At the bottom of a drone's spray tank, a screw-on piece must seal the outlet neck and pass the liquid to a G1/4 elbow with an 8 mm long stud and its own sealing ring. The neck points down, stands 22 mm out of the tank and has a 22 mm bore and a single thread of 4 mm pitch, 39.8 mm over the crests and 36.4 mm at the core. A rubber gasket, 36.5 × 24 × 2 mm, seals when pressed to 1.7 mm; inside it lies the 23.6 mm flange of a suction screen, which has to be taken out for cleaning. The head of liquid is about 0.2 m, the hose tugs at the elbow, and 2,000 are needed each year.

Liquid chemicals stand on this piece all day, which points to polypropylene. I mould it with a plain 37 mm bore and cut the 4 mm thread afterwards, because a self-unscrewing mould would not pay at this volume.

The skirt is 21 mm deep and ends 2.7 mm short of the tank when the gasket is set, so the cap always tightens on the gasket. The floor is 3 mm thick and flat inside. It presses the gasket, and the screen's flange rests on it round the port.

A boss about 20 mm across reaches 9 mm out from the floor's inner face and is threaded G1/4 right through. That is 1 mm more than the elbow's stud, which therefore never touches the screen. About 3.4 mm of wall remains round the thread to take the hose's tug. Twelve narrow ribs on the skirt give fingers a grip.

The model, in build123d:

```python
"""Outlet cap."""

import functools
import math
from build123d import *

OUTLET_D = 40
OUTLET_CAP_H = 21
NECK_PITCH = 4
NECK_START = 18
PORT_PITCH = 1.337
CAP_WALL = 3
PORT_D = 13.2
CAP_CREST, CAP_ROOT, CAP_GROOVE_TIP, CAP_RELIEF = -1.5, 0.3, 1.3, (2.5, 10.5)  # from a neck's radius, and from a cap's floor
OUTLET_SET = 1.7
PITCH = {3: 0.5, 4: 0.7, 5: 0.8, 6: 1}
DOWN = (0, 0, -1)
STAND = (Align.CENTER, Align.CENTER, Align.MIN)


def tan(degrees):
    return math.tan(math.radians(degrees))


def inset(points, by):
    """A counter-clockwise polygon with every side moved inward."""
    out = []
    for a, b, c in zip([points[-1], *points], points, [*points[1:], points[0]]):
        u, v = (Vector(b) - Vector(a)).normalized(), (Vector(c) - Vector(b)).normalized()
        out.append((b[0] - by * (u.Y + v.Y) / (1 + u.dot(v)), b[1] + by * (u.X + v.X) / (1 + u.dot(v))))
    return out


def outline(points, radius=0, plane=Plane.XY):
    clockwise = sum(a[0] * b[1] - a[1] * b[0] for a, b in zip(points, [*points[1:], points[0]])) < 0
    with BuildSketch(plane) as shape:
        Polygon(*(points[::-1] if clockwise else points), align=None)
        if radius:
            fillet(shape.vertices(), radius)
    return shape.sketch


def tiers(points, rows, radius=0, plane=Plane.XY):
    """A polygon raised through rows of (height, inset)."""
    with BuildPart() as solid:
        loft([outline(inset(points, by), radius, plane.offset(z)) for z, by in rows], ruled=True)
    return solid.part


def turned(profile, axis=Axis.Z):
    """A profile of (radius, station) revolved about Z, or about X."""
    with BuildPart() as solid:
        revolve(outline(profile if axis == Axis.Z else [(s, r) for r, s in profile], plane=Plane.XZ), axis)
    return solid.part


def peg(d, z0, z1, draft=0):
    """A round boss or core pin, d across at z0 and slimmer toward z1."""
    return turned([(0, z0), (d / 2, z0), (d / 2 - abs(z1 - z0) * tan(draft), z1), (0, z1)])


def coil(r0, w0, r1, w1, lead, z, turns):
    """Turns of a right-handed thread about Z that starts on +X at height z: w0 wide at radius r0, and w1 at r1."""
    with BuildPart() as one:
        section = outline([(r0, -w0 / 2), (r1, -w1 / 2), (r1, w1 / 2), (r0, w0 / 2), (r0 - 0.15, 0)], plane=Plane.XZ)
        sweep(section, Edge.make_helix(lead, lead / 2, r0), is_frenet=True)
    return [Pos(0, 0, z + i * lead / 2) * Rot(0, 0, 180 * i) * one.part for i in range(int(2 * turns))]


def hole(at, along, d, depth, **more):
    """A drilled hole; with tap, d is the thread's size."""
    return dict(at=tuple(at), along=tuple(along), d=d, depth=depth, **more)


def drill(holes):
    for h in holes:
        with Locations(Plane(Vector(h["at"]) - Vector(h["along"]) * 0.5, z_dir=h["along"])):
            Cylinder(h.get("ream", h["d"]) / 2, h.get("tap_depth", h["depth"]) + 0.5, align=STAND, mode=Mode.SUBTRACT)
            if "tap_depth" in h:
                Cylinder((h["d"] - PITCH[h["d"]]) / 2, h["depth"] + 0.5, align=STAND, mode=Mode.SUBTRACT)
            if "countersink" in h:
                Cone(h["countersink"] / 2 + 0.5, 0, h["countersink"] / 2 + 0.5, align=STAND, mode=Mode.SUBTRACT)


GROOVE_ANGLE = 50


def cap_thread_start(gasket):
    """Where a cap's groove begins, outside its mouth, so that it bears under the neck's thread when the gasket is set."""
    return 0.2 - gasket - NECK_START - 2 * NECK_PITCH


def cap_thread(d, gasket):
    """What the lathe takes out of a cap whose floor lies at z = 0 and whose mouth looks down"""
    root, deep = d / 2 + CAP_ROOT, CAP_ROOT - CAP_CREST + 0.2
    grooves = coil(root - deep, CAP_GROOVE_TIP + 2 * deep * tan(GROOVE_ANGLE / 2), root, CAP_GROOVE_TIP, NECK_PITCH, cap_thread_start(gasket), 5)
    return [*grooves, peg(2 * root + 0.3, -CAP_RELIEF[1], -CAP_RELIEF[0])]


PORT_CORE, PORT_BOSS = 11.4, 9
PORT_HOLE = hole((0, 0, PORT_BOSS), DOWN, PORT_D, PORT_BOSS + 3, tap=True, pitch=PORT_PITCH)


@functools.cache
def outlet_cap_blank():
    r, bore = OUTLET_D / 2, OUTLET_D / 2 + CAP_CREST
    with BuildPart() as cap:
        add(turned([(PORT_CORE / 2, 0), (bore, 0), (bore + 0.2, 1.5 - OUTLET_CAP_H), (bore + 1.7, -OUTLET_CAP_H), (r + 2.9, -OUTLET_CAP_H), (r + 2.6, CAP_WALL - 1.5), (r + 1.1, CAP_WALL),
                    (10.2, CAP_WALL), (10, PORT_BOSS), (PORT_CORE / 2 - 0.1, PORT_BOSS)]))
        with PolarLocations(0, 12):
            add(tiers([(r + 4.3, -1), (r + 4.3, 1), (r + 1.5, 1.4), (r + 1.5, -1.4)], [(-OUTLET_CAP_H, 0), (1, 0.3)]))
    return cap.part


# Its boss takes a G1/4 elbow
with BuildPart() as cap:
    add(outlet_cap_blank())
    for cut in cap_thread(OUTLET_D, OUTLET_SET):
        add(cut, mode=Mode.SUBTRACT)
    drill([PORT_HOLE])

result = cap.part
```
